Inside an electric cylinder, a ball screw ends in mid-air within a hollow rod. Its free end needs a light guide. Measure forward from the shoulder where the 16 mm screw steps down.

- Screw tail: 7.94 mm in diameter, 16 mm long, with an E-clip groove at 12.3 mm.
- Rod: bore 20 H8, sliding over the guide at 250 mm/s. Where the rod meets its front end stop, its rear end stands 1.5 mm behind the shoulder.
- The screw turns at up to 3,000 rpm; the rod doesn't turn.
- Air must pass along the rod past the guide at every position.
- Side load is only what screw run-out causes.
- Greasy and enclosed, with no access after assembly; 1,200 a year.

The ring slides in the rod and may also spin on the tail, so it is turned from acetal, which runs well on steel with little grease.

It is 19.85 mm across, which leaves 0.15 mm of play in the rod, and its 8 mm bore leaves 0.06 mm on the tail. The free end can then wander only about 0.1 mm from centre. At 12 mm long it fills the space up to the clip with 0.3 mm to float.

Four 2 mm holes on a 14.6 mm circle let air through. The screw's 16 mm shoulder would partly cover them, so a hub 12 mm across and 2 mm long holds the ring's body off it. Even where the rod meets its front end stop, the body lies wholly inside it. Outside and bore come from one chucking, and the holes are drilled in a jig.

The model, in CadQuery:

```python
"""Support ring."""

from math import cos, radians, sin
import cadquery as cq

EDGE = 0.5  # edge break and lead-in
SEAM = 0.3  # small edge break
SUPPORT_D, SUPPORT_BORE, SUPPORT_L, SUPPORT_HUB, SUPPORT_HUB_L = 19.85, 8, 12, 12, 2
SUPPORT_AIR, SUPPORT_AIR_PCD = 2, 14.6


def polar(r, angles):
    return [(r * cos(radians(a)), r * sin(radians(a))) for a in angles]


DIAGONALS = (45, 135, 225, 315)
SUPPORT_HOLES = polar(SUPPORT_AIR_PCD / 2, DIAGONALS)


def half_section(points):
    """The face that a round piece is revolved from: (diameter, z) points."""
    return cq.Workplane("XZ").polyline([(d / 2, z) for d, z in points]).close()


ring = (
    half_section([
        (SUPPORT_BORE + 2 * SEAM, 0), (SUPPORT_HUB, 0), (SUPPORT_HUB, SUPPORT_HUB_L), (SUPPORT_D - 2 * EDGE, SUPPORT_HUB_L), (SUPPORT_D, SUPPORT_HUB_L + EDGE),
        (SUPPORT_D, SUPPORT_L - EDGE), (SUPPORT_D - 2 * EDGE, SUPPORT_L), (SUPPORT_BORE, SUPPORT_L), (SUPPORT_BORE, SEAM)])
    .revolve(360, (0, 0, 0), (0, 1, 0))
    .faces(">Z").workplane(origin=(0, 0, SUPPORT_L))
    .pushPoints(SUPPORT_HOLES).hole(SUPPORT_AIR)  # air holes
)

result = ring
```
